This shaft links a belt pulley to the hollow reducer that rolls a robot's forearm. It turns at up to 2,250 rpm and carries 3.1 N m at peak.

Measure from its front face, rearward. There it meets the reducer's input: a 56 mm boss with a 32 mm spigot 3.5 mm high, four M4 threads on a 47 mm circle and a 28 mm bore. A 35 × 47 × 7 ball bearing sits from 146 to 153 mm. The pulley, bore 35.08 mm, follows from 153 to 182 mm; its two M4 set screws stand at 177 mm, a quarter turn apart.

A 25 mm tube with wires runs through the whole shaft at another speed. Outside, a motor's flat side lies 29.2 mm from the axis between 73 and 153 mm, and the housing narrows to a 43 mm bore at 139 to 146 mm. Yearly need: 300.

The tube inside and the bearing outside settle this shaft, not the torque. A 28 mm bore continues the reducer's own and leaves 1.5 mm round the tube. With the bearing's 35 mm outside, the wall is 3.5 mm. At 3.1 N m the shear there is below 1 MPa.

I turn it from hollow C45 bar, which saves drilling 183 mm deep, and blacken it.

The front flange is 56 mm across and 5 mm thick, with four clearance holes for M4. A 32 mm recess, 4 mm deep, centres it on the spigot. The body is 38 mm, which gives the bearing a 1.5 mm shoulder at 146 mm, passes the 43 mm bore and stays 10 mm off the motor.

Two milled flats, 0.7 mm deep, lie under the pulley's set screws. They stop it slipping, and any burr from the screws stays below the 35 mm surface, so the pulley still comes off.

The part in CadQuery (millimetres):

```python
"""Roll shaft."""

import cadquery as cq

CLEAR = {3: 3.4, 4: 4.5, 5: 5.5, 6: 6.6, 8: 9, 10: 11, 16: 18}
K5 = 0.01
BULKHEAD = -36
ROLL_INPUT = 117
ROLL_PILOT, ROLL_SET_SCREWS = 32, 24  # the wave generator's spigot, H7/h6 in the shaft; the set screws stand clear of the housing's rim

flange, body, seat, bore = 56 / 2, 38 / 2, (35 + K5) / 2, 28 / 2
pilot = ROLL_PILOT / 2
shoulder = ROLL_INPUT - BULKHEAD - 7
length = 183
edge = 0.3  # chamfer on the proud edges

# The turned piece, with its seam turned clear of the set screw flats
shaft = (
    cq.Workplane("XZ")
    .polyline([
        # outside
        (flange - edge, 0),
        (flange, edge),
        (flange, 5 - edge),
        (flange - edge, 5),
        (body, 5),
        (body, shoulder - edge),
        (body - edge, shoulder),
        (seat, shoulder),
        (seat, length - edge),
        (seat - edge, length),
        # bore
        (bore + edge, length),
        (bore, length - edge),
        (bore, 4 + edge),
        (bore + edge, 4),
        (pilot, 4),
        (pilot, edge),
        (pilot + edge, 0),
    ])
    .close()
    .revolve(360, (0, 0, 0), (0, 1, 0))
    .rotate((0, 0, 0), (0, 0, 1), 263)
)

screws = (
    cq.Workplane("XY")
    .polarArray(47 / 2, 45, 360, 4)
    .circle(CLEAR[4] / 2)
    .extrude(5.5)
)

# Pockets for the set screws, on +X and +Y
pocket_z = ROLL_INPUT - BULKHEAD + ROLL_SET_SCREWS
pocket_x = cq.Workplane("YZ", origin=(16.8, 0, pocket_z)).slot2D(24, 8).extrude(17.5 - 16.8)
pocket_y = cq.Workplane("XZ", origin=(0, 17.5, pocket_z)).slot2D(24, 8).extrude(17.5 - 16.8)

result = shaft.cut(screws).cut(pocket_x).cut(pocket_y)
```
